- Job: the elastic backing of a piezoelectric plate that flaps one wing of a 2 g drone. It is also the plate's earth electrode.
- Crystal: 0.10 mm thick, 16.5 mm long, tapering from 8.5 mm at the root to 4.4 mm at the tip, with gold electrodes on both faces, bonded all over one face with conductive glue.
- Root: the bonded pair is glued 1.2 mm deep in a hub slot 0.28 mm wide and 8.5 mm high, open at the top, and stands on a ledge at the bottom.
- Earth contact: 0.8 mm wide at mid-width on the free face, from the hub out to 1.76 mm from the root edge.
- Tip: the wing fitting laps the last 0.5 mm. Beyond the tip it has a pocket 1.15 mm deep and 0.18 mm thick, 2.5 mm wide at the mouth and 1.3 mm at the end.
- Motion: bends 20° each way about a middle 5° off flat, at 114 Hz. The pair should have a spring rate near 10 mN·m/rad.
- 120 a year.

The shim has to conduct, bend 114 times a second and take little work from the crystal. I use titanium foil, 0.13 mm thick, laser-cut to the crystal's taper.

Solid foil would be too stiff a partner, so seven slots take 60% of each pitch. They fan with the taper, which keeps the share of metal nearly even along the length. They start 1.8 mm from the root, so the glued 1.2 mm and the earth contact to 1.76 mm both lie on solid metal. They stop 0.6 mm from the tip, behind the 0.5 mm lap.

With the slots, the pair bends about a plane 0.087 mm from the free face. At 20° that gives 0.349 / 15.3 × 0.087 × 108 GPa = 214 MPa each way. The middle, 5° off flat, adds up to 54 MPa of steady stress, which makes up to 268 MPa at the 25° end, so the foil is hard-rolled, not annealed. Inside corners have 0.1 mm radii.

A tang 1.1 mm long, narrowing from 2.4 to 1.2 mm, fills the wing's pocket with 0.05 mm for glue and centres itself.

The part in build123d (millimetres):

```python
"""Shim. Hard-rolled foil, not annealed. Bonded, it bends about a plane 0.087 from its free face, the one without the crystal: 214 MPa each way at full stroke, and up to 268 MPa at the 25 degree end."""

from build123d import *

CUT_R = 0.1                     # inside corners of laser-cut foils
ACT_L, ACT_ROOT_W, ACT_TIP_W = 16.5, 8.5, 4.4
SHIM_T = 0.13
TANG_L, TANG_W, TANG_TIP_W = 1.1, 2.4, 1.2      # the shim runs on into the wing root
SLOTS, SLOT_SHARE = 7, 0.6
ROOT_RAIL, TIP_RAIL, SIDE_RAIL = 1.8, 0.6, 0.05


def mirrored(half):
    """An outline from its upper half, given from right to left."""
    return [*half, *[(x, -y) for x, y in reversed(half)]]


def inside_corners(face):
    """The sharp vertices at which a face wraps more than half way round."""
    found = []
    for corner in face.vertices():
        spot = Vector(corner)
        a, b = [edge % end * (1 - 2 * end) for edge in face.edges() for end in (0, 1) if (edge @ end - spot).length < 1e-5]
        if (a + b).length > 0.6 and not face.is_inside(spot + (a + b).normalized() * 0.01):
            found.append(corner)
    return found


def half_width(x):
    return (ACT_ROOT_W + (ACT_TIP_W - ACT_ROOT_W) * x / ACT_L) / 2


def taper(start, end):
    return mirrored([(end, half_width(end)), (start, half_width(start))])


def tang(play=0):
    return mirrored([(TANG_L + play, TANG_TIP_W / 2 + play), (0, TANG_W / 2 + play)])


def fan(x, pitches):
    return x, (half_width(x) - SIDE_RAIL) * 2 * pitches / (SLOTS + 1 - SLOT_SHARE)

with BuildPart() as shim:
    with BuildSketch() as plan:
        Polygon(*taper(0, ACT_L), align=None)
        with Locations((ACT_L, 0)):
            Polygon(*tang(), align=None)
        # slots that fan with the taper
        for k in range(SLOTS):
            low, high = (k - (SLOTS - 1) / 2 + side * SLOT_SHARE / 2 for side in (-1, 1))
            Polygon(fan(ROOT_RAIL, low), fan(ACT_L - TIP_RAIL, low), fan(ACT_L - TIP_RAIL, high), fan(ROOT_RAIL, high), align=None, mode=Mode.SUBTRACT)
        fillet(inside_corners(plan.face()), CUT_R)
    extrude(amount=SHIM_T)

result = shim.part
```
